- One quarter of a square air ring round a hub. Filled, it pushes the hub and a chain's first link apart about their hinge.
- Datum: the ball's axis, at hinge height. The hinge is 16 mm out.
- The hub's side slopes from 13.5 mm out, 1.1 mm below the hinge, to 10.5 mm out, 9.5 mm below. The link's face leans 12 degrees the other way, starting 18.2 mm out.
- Air must pass freely to the quarters on both sides, which meet this one on the ball's diagonals.
- At both of those corners a tube of 3 mm outside diameter enters along the diagonal, 7 mm below the hinge, its end 23 mm from the axis. The neighbouring quarter closes the other half round it.
- The pouch must seal to the fabric hinge above it.
- Works at 0.5 bar, must hold 0.6. 20 a year.

The room is a wedge that widens away from the hinge, so the filled pouch is a tapered cushion: 3 mm radius at its nose, 4.7 mm at its belly, touching both slopes. At 0.6 bar the belly's skin carries 0.06 × 4.7 = 0.28 N/mm, light work for TPU-coated nylon of 0.3 mm.

It is folded over a quarter of the ring's core and heat-sealed toward the hinge. There a double-ply margin, 21 mm wide, rises to the hinge strip. If it ended there on edge, it would stand only 0.4 mm clear of the nose, which is too little to seal. So it turns outward, and its last 1.5 mm lies flat against the strip and is sealed to it.

Both ends are open at the diagonals, so the four quarters share one air space once their corners are sealed. A skin that stopped on the diagonals would meet the neighbours' edge to edge and leave no lap to seal. So this one runs on 1.5 mm past both diagonals, round the open ends and the half necks, laps over the neighbours' and is heat-sealed there. The neighbours' skins must stop on these diagonals, under the lap. Between a neighbour and the hub's side the lap takes up one ply, and is drawn that 0.3 mm into the hub; the soft cushion gives way by as much.

Each corner also carries half a neck of 3.1 mm bore, which leaves 0.1 mm for glue round the tube. The necks end 25.5 mm from the axis and so hold 2.5 mm of tube. A flat sealed margin beside each neck reaches 4 mm from its middle.

CAD program (CadQuery, mm):

```python
"""Hub pouch double."""

import math
import cadquery as cq

PITCH = 37  # hinge to hinge
HUB_REACH = 16  # a hub's centre to its hinges
FOLDS = (8, 70, 24, 70, 8)  # J1 (top) to J5 as drawn; 0 is flat, and they add up to 180
FABRIC_Z = 1  # a bending strip turns about a line this far inside it
HUB_SINK = 1.2  # the hubs hang this far inside the end links
LINK_L = 32.5
BLOCK_LAND = 0.6
HUB_SLOPE = 20
HUB_W, HUB_BLOCK_W, HUB_BLOCK_T = 27, 21, 9  # a hub block tapers from its plate's width to this one
PLY = 0.3  # TPU-coated nylon
HUB_BEND_AT = 1  # from a plate's edge to the middle of the hinge strip's bend
SEAM = 1.5
RING_NOSE_R, RING_POUCH_R, RING_POUCH_L = 3, 4.7, 32  # drawn filled and without creases
RING_NECK_DEPTH, RING_NECK_FROM, RING_NECK_END, RING_NECK_W = 7, 21, 25.5, 8
NECK_D = 3.1
FAR = 200


def sin(degrees):
    return math.sin(math.radians(degrees))


def cos(degrees):
    return math.cos(math.radians(degrees))


def tan(degrees):
    return math.tan(math.radians(degrees))


def spot(place, x, z):
    point = (place * cq.Location((x, 0, z))).toTuple()[0]
    return (point[0], point[2])


PLATE_Z, BLOCK_Z = FABRIC_Z + PLY, FABRIC_Z - PLY  # two hinge strips lap in each link
HUB_PLATE_Z = PLATE_Z - HUB_SINK
HUB_BLOCK_Z = HUB_PLATE_Z - 2 * PLY  # and two at each screw of a hub
HALF_GAP = (PITCH - LINK_L) / 2
HUB_FOLD = cq.Location((0, 0, 0), (0, 1, 0), FOLDS[0])
DIAGONAL = cq.Location((0, 0, 0), (0, 0, 1), 45)
_side = math.degrees(math.atan2((HUB_W - HUB_BLOCK_W) / 2, HUB_BLOCK_T - BLOCK_LAND))
_slope = HUB_SLOPE - FOLDS[0]
_edge_x, _edge_z = spot(HUB_FOLD, HALF_GAP, BLOCK_Z - BLOCK_LAND)
_apex_z = (HUB_REACH + _edge_x - HUB_W / 2 + _edge_z * tan(_slope) + (HUB_BLOCK_Z - BLOCK_LAND) * tan(_side)) / (tan(_slope) + tan(_side))
HUB_WEDGE_HALF = (_side + _slope) / 2
HUB_WEDGE = cq.Location((HUB_REACH + _edge_x - (_apex_z - _edge_z) * tan(_slope), 0, _apex_z), (0, 1, 0), 90 + (_side - _slope) / 2)

_x0, _z0 = HUB_W / 2 + HUB_BEND_AT - HUB_REACH, HUB_BLOCK_Z + PLY / 2
_x1, _z1 = spot(HUB_FOLD, HALF_GAP - HUB_BEND_AT, FABRIC_Z + PLY / 2)
HUB_RAMP = math.degrees(math.atan2(_z1 - _z0, _x1 - _x0))  # between a hub and its end link


def bag(outside, inside, low, high):
    """Skin and sealed margins round a room; necks are cut open where they leave the box from low to high."""
    first, *others = outside
    added, removed = cq.Workplane(), cq.Workplane()
    for body in others:
        added.add(body)
    for body in inside:
        removed.add(body)
    box = cq.Workplane(origin=low).box(*(b - a for a, b in zip(low, high)), centered=False)
    return first.union(added).cut(removed).intersect(box)


def pad(rounds, length, inset):
    """A cushion along y with rounded ends. Its section is the hull of two circles (x, radius) on the x axis."""
    (x0, r0), (x1, r1) = rounds
    lean = math.degrees(math.asin((r1 - r0) / (x1 - x0)))
    r0, r1 = r0 - inset, r1 - inset
    return (
        cq.Workplane("XZ", origin=(0, length / 2 - inset, 0))
        .moveTo(x0 - r0 * sin(lean), -r0 * cos(lean))
        .threePointArc((x0 - r0, 0), (x0 - r0 * sin(lean), r0 * cos(lean)))
        .lineTo(x1 - r1 * sin(lean), r1 * cos(lean))
        .threePointArc((x1 + r1, 0), (x1 - r1 * sin(lean), -r1 * cos(lean)))
        .close()
        .extrude(length - 2 * inset)
        .faces("|Y").edges().fillet(min(r0, r1) - PLY)
    )


RING_ROUNDS = [(radius / sin(HUB_WEDGE_HALF), radius) for radius in (RING_NOSE_R, RING_POUCH_R)]
RING_NECKS = {"plain": (), "right": (0,), "left": (90,), "double": (0, 90)}  # the corners where a tube enters
RING_NOSE = spot(HUB_WEDGE, RING_ROUNDS[0][0], 0)
RING_EDGE = _z0 + (RING_NOSE[0] - PLY - HUB_REACH - _x0) * tan(HUB_RAMP) - PLY / 2 / cos(HUB_RAMP)  # the margin reaches the hinge strip


def ring_room(grow, necks):
    cushion = pad(RING_ROUNDS, RING_POUCH_L, PLY - grow)
    room = cq.Workplane(obj=cushion.val().moved(DIAGONAL * HUB_WEDGE))
    for angle in necks:
        neck = (
            cq.Workplane(cq.Plane((RING_NECK_FROM, 0, -RING_NECK_DEPTH), (0, 0, -1), (1, 0, 0)))
            .circle(NECK_D / 2 + grow)
            .extrude(RING_NECK_END + SEAM - RING_NECK_FROM)
        )
        room = room.union(neck.rotate((0, 0, 0), (0, 0, 1), angle))
    return room


def ring_margins(edge, thickness, necks):
    upright = DIAGONAL * cq.Location((RING_NOSE[0], 0, RING_NOSE[1]))
    margins = cq.Workplane(cq.Plane(upright)).box(thickness, HUB_BLOCK_W, edge - RING_NOSE[1], centered=(True, True, False))
    ramp = DIAGONAL * cq.Location((RING_NOSE[0] - thickness / 2, 0, edge), (0, 1, 0), -HUB_RAMP)  # turned flat against the hinge strip
    margins = margins.union(
        cq.Workplane(cq.Plane(ramp)).workplane(offset=-thickness).box(SEAM, HUB_BLOCK_W, thickness, centered=(False, True, False))
    )
    for angle in necks:
        neck = cq.Workplane(origin=(RING_NECK_FROM, 0, -RING_NECK_DEPTH)).box(
            RING_NECK_END - RING_NECK_FROM, RING_NECK_W, thickness, centered=(False, True, True)
        )
        margins = margins.union(neck.rotate((0, 0, 0), (0, 0, 1), angle))
    return margins


def quarter(grow, necks, past):
    """A quarter of the filled ring, cut so far past the diagonals."""
    corner = cq.Workplane(origin=(-past, -past, -FAR)).box(FAR, FAR, 2 * FAR, centered=False)
    return ring_room(grow, necks).intersect(corner)


def sides(body):
    """The neighbours, alike at the corners they share with this pouch."""
    return [body.rotate((0, 0, 0), (0, 0, 1), turn) for turn in (-90, 90)]


necks = RING_NECKS["double"]
skin, lap = quarter(PLY, necks, 0), quarter(2 * PLY, necks, PLY)  # the lap lies a ply outside a neighbour's skin, and joins this one's a ply before the diagonal

result = bag(
    [skin, *sides(lap), ring_margins(RING_EDGE, 2 * PLY, necks)],
    [ring_room(0, necks), *sides(skin)],
    (-SEAM, -SEAM, -FAR),
    (RING_NECK_END, RING_NECK_END, FAR),
)
```
